This is the lower hinge of a 35 kV drop-out fuse. The fuse holder hangs in it by two trunnions, falls open in it, and is lifted out with a stick. Origin: trunnion axis, middle plane; +x points away from the closed tube, z away from the base.

- Trunnions: 12 mm round with flats 8 apart, ending 30 mm from the middle. The flats lie along x only near 145° of opening. Then the holder goes in or out, from −x. It is often offered 12 to 22 mm short of its seat.
- The holder's body between the trunnions is 47.2 mm wide.
- Arm: 50 wide, 11 thick, outer face at x −25, top at z −40; two M8 bolts at z −63, 10 mm either side of the middle.
- A contact strip 47 wide and 3.7 thick goes under the same bolts, outside; above z −52 it leaves a 24 mm gap in its middle.
- After 200° the falling tube's striker, 10 wide, must be stopped near x −4, z −53. Blow: about 115 Nm.
- Carries 200 A, outdoors. 3,000 yearly.

The shape has pockets, ramps and a stop in different planes, must conduct and must not rust at the pivots. I investment-cast it in CuAl10 bronze and drill the bolt holes.

Two cheeks, 5 mm thick and 48 apart, take the 47.2 mm body with 0.4 mm on each side. Each has a 12.5 mm pocket with a 10 mm mouth toward −x. The 8 mm flats pass it and the 12 mm round doesn't, so the holder can't jump out in other positions. A ramp below the mouth and 3 mm bevels inside the cheeks lead a badly aimed holder in.

An 8 mm plate joins the cheeks and bolts to the arm. The cheeks lap 5 to 9 mm past its back, beside the arm, in a seat 51 wide.

The stop is a 10 mm wide anvil on the plate, in the gap of the contact strip. Its lever is about 51 mm, so it takes 115,000 / 51 = 2.3 kN. The bolts sit 10 mm above the plate's lower edge and see about 5.8 kN each.

CAD program (CadQuery, mm):

```python
"""Hinge bracket."""

import cadquery as cq

M8_HOLE = 9
BAR_W = 50
STRAP_T = 3
ARM_X = 400
HINGE_ARM_T = 8
HINGE_BAR_T = HINGE_ARM_T + STRAP_T
HINGE_ARM_TOP, HINGE_BOLT_Z, HINGE_BOLT_Y = 581, 558, 10
LOWER_X = 383
LOWER_L = 39
BLEND = 0.8
HINGE_X = 436
HINGE_Z = 621
SWING = 200
CHEEK_IN, CHEEK_T, BRACKET_T, BRACKET_FOOT, POCKET_D, MOUTH_W, PRONG_X = 24, 5, 8, -73, 12.5, 10, -7
CHEEK_LAP, ARM_PLAY = 5, 1  # the cheeks run down beside the arm, and take the blow of the falling tube
SHOULDER, FLARE = [(-12, -MOUTH_W / 2), (-20, -13.5, 6), (-34, -17)], 3  # ramp to the mouth, and the cheeks' inner bevel
BRACKET_X = ARM_X + HINGE_BAR_T - HINGE_X
MUZZLE, STRIKER_W, STRIKER_Z = LOWER_X + LOWER_L - HINGE_X, 10, (49.2, 53)  # the ferrule's end, where it meets the bracket's anvil at SWING


def outline(y, thickness, *corners):
    """A plate from y outward, through corners (x, z) or (x, z, radius)."""
    plate = cq.Workplane("XZ", origin=(0, y, 0)).polyline([c[:2] for c in corners]).close().extrude(-thickness)
    for x, z, radius in [c for c in corners if c[2:]]:
        plate = plate.edges(cq.selectors.NearestToPointSelector((x, y + thickness / 2, z))).fillet(radius)
    return plate


ANVIL = [(MUZZLE + 19, STRIKER_Z[0] - 2.5), (MUZZLE, STRIKER_Z[0]), (MUZZLE, STRIKER_Z[1]), (MUZZLE + 19, STRIKER_Z[1] - 1)]
BRACKET_HOLES = [(s * HINGE_BOLT_Y, HINGE_BOLT_Z - HINGE_Z) for s in (-1, 1)]
cast = False

foot, top, lip = BRACKET_X + BRACKET_T, HINGE_ARM_TOP - HINGE_Z, MOUTH_W / 2
cheek = outline(
    CHEEK_IN, CHEEK_T,
    (BRACKET_X - CHEEK_LAP, BRACKET_FOOT, 3), (foot + 4, BRACKET_FOOT, 3), (foot + 8, -40, 15), (19, -2, 5), (19, 6, 5), (15, 14), (PRONG_X, 11.5), (PRONG_X, lip + 2.5), (PRONG_X + 2.5, lip),
    (0, lip), (0, -lip), *SHOULDER, (SHOULDER[-1][0], top + ARM_PLAY),
)
cheek = cheek.cut(cq.Workplane("XZ").circle(POCKET_D / 2).extrude(-2 * CHEEK_IN))

# seat of the arm
seat = cq.Workplane("XY", origin=(BRACKET_X - HINGE_BAR_T, 0, BRACKET_FOOT)).box(
    HINGE_BAR_T, BAR_W + ARM_PLAY, top + ARM_PLAY - BRACKET_FOOT, centered=(False, True, False)
)
cheek = cheek.cut(seat)
cheek = (
    cheek.faces("<Y").edges()
    .filter(lambda e: e.Center().z > 11.5 or (e.Center().x < SHOULDER[0][0] and e.Center().z > SHOULDER[-1][1]))
    .chamfer(FLARE)
)

# ribs
rib = cq.Workplane("XZ", origin=(0, CHEEK_IN + CHEEK_T, 0)).center(-7, -27).slot2D(44, 4.5, 52).extrude(-2)
cheek = cheek.union(rib)
rib_base = cheek.faces("|Y").faces(">Y[-2]").val().innerWires()[0].Edges()
cheek = cheek.newObject(rib_base).fillet(BLEND)
cheek = cheek.faces(">Y").edges().fillet(1)

anvil = (
    cq.Workplane("XZ").polyline(ANVIL).close().extrude(STRIKER_W / 2, both=True)
    .rotate((0, 0, 0), (0, -1, 0), -SWING)
)
plate = cq.Workplane("XY", origin=(BRACKET_X, 0, BRACKET_FOOT)).box(
    BRACKET_T, 2 * CHEEK_IN, top - 1 - BRACKET_FOOT, centered=(False, True, False)
)
bracket = plate.union(cheek).union(cheek.mirror("XZ")).union(anvil)
if not cast:
    bracket = bracket.cut(
        cq.Workplane("YZ", origin=(BRACKET_X, 0, 0)).pushPoints(BRACKET_HOLES).circle(M8_HOLE / 2).extrude(BRACKET_T)
    )

result = bracket
```
